Where two body shells of a target drone meet, the lower half of the joint needs a cross frame. It holds the section's shape below the deck and takes the rear end of the web that carries the nose equipment.

Heights are from the wing's chord plane, widths from the centreline. The deck's underside is at -11. The keel is 40 wide with its top at -134. The body's outside is a keel arc of radius 70.3 with its bottom at -150, then a flat rising at 34.7°, then a side arc of radius 125.7 centred 87.3 out and 48 up. Inside that lie a 1.2 mm skin and, from the foot of the flat upward, a 1.2 mm joint strap, both bonded.

The web is 9 thick, stands on the centreline from keel to deck and pushes up or down with up to 0.7 kN. Kerosene may drip here. We build 120 a year.

This is a flat shape with a close outline and modest load, so it is laser-cut from 6 mm birch plywood and sealed against fuel.

The rim lies 2.7 mm inside the body's surface: two thicknesses of 1.2 mm plus two epoxy lines of 0.15. Between keel and strap there is only the skin, so a gap of 1.5 mm stays open there for about 19 mm on each side. The top is cut straight to meet the deck, and a notch 40.5 mm wide seats the frame on the keel.

Two holes of 64 mm save weight. They are set 62 mm out, which leaves a solid bar 60 mm wide in the middle for the web to end on. The web's end gives 9 x 123 mm of glue face, so 0.7 kN is 0.6 MPa in the epoxy. The narrowest strip left round the holes is 15 mm, under the deck.

The model, in FreeCAD:

```python
"""Seam frame. Under the deck, where two body shells meet; the web that carries the nose equipment ends on it. X is the width from the centreline, Y the height from the wing's chord plane."""

import math
import FreeCAD as App
import Part
from FreeCAD import Vector


def sin(degrees):
    return math.sin(math.radians(degrees))


def cos(degrees):
    return math.cos(math.radians(degrees))


SKIN = 1.2
BOND = 0.15  # epoxy line
PLAY = 0.25  # on each side of a longeron in its notch
PLY = 6
BELLY = -150
BARREL = (213, BELLY, 48)
CORNERS = (0.59, 0.33)  # radii at side and keel, as shares of the half width
KEEL_WIDTH, KEEL_TOP = 40, -134  # longeron along the keel
DECK_TOP = -8
DECK_T = 3
DECK_FOOT = DECK_TOP - DECK_T


def corners(row, inset=0):
    """Side and keel circle: (y, z, radius)."""
    half, keel, widest = row
    b, c = (half * share for share in CORNERS)
    return [(half - b, widest, b - inset), (0, keel + c, c - inset)]


def flank(a, b):
    """Elevation of the normal of the flat between two corner circles."""
    return math.degrees(math.atan2(b[1] - a[1], b[0] - a[0]) + math.acos((a[2] - b[2]) / math.dist(a[:2], b[:2])))


def arc_points(circle, a, b):
    """Start, middle and end of an arc between two angles."""
    y, z, r = circle
    return [Vector(y + r * cos(t), z + r * sin(t), -PLY / 2) for t in (a, (a + b) / 2, b)]


FITTED = SKIN + BOND
SPLICED = FITTED + SKIN + BOND


def half_floor():
    """Right half of the frame, from the deck down to the keel longeron's notch."""
    side, keel = corners(BARREL, SPLICED)
    notch = KEEL_WIDTH / 2 + PLAY
    flat = flank(side, keel)
    upper = arc_points(side, math.degrees(math.asin((DECK_FOOT - side[1]) / side[2])), flat)
    lower = arc_points(keel, flat, -math.degrees(math.acos(notch / keel[2])))
    inner = Part.makePolygon([
        lower[2],
        Vector(notch, KEEL_TOP, -PLY / 2),
        Vector(0, KEEL_TOP, -PLY / 2),
        Vector(0, DECK_FOOT, -PLY / 2),
        upper[0],
    ])
    rim = [
        Part.Arc(*upper).toShape(),
        Part.LineSegment(upper[2], lower[0]).toShape(),
        Part.Arc(*lower).toShape(),
    ]
    return Part.Face(Part.Wire(rim + inner.Edges))


half = half_floor().extrude(Vector(0, 0, PLY))
half = half.cut(Part.makeCylinder(32, PLY + 2, Vector(62, -58, -PLY / 2 - 1)))
frame = half.fuse(half.mirror(Vector(0, 0, 0), Vector(1, 0, 0))).removeSplitter()

result = frame
Part.show(result)
```
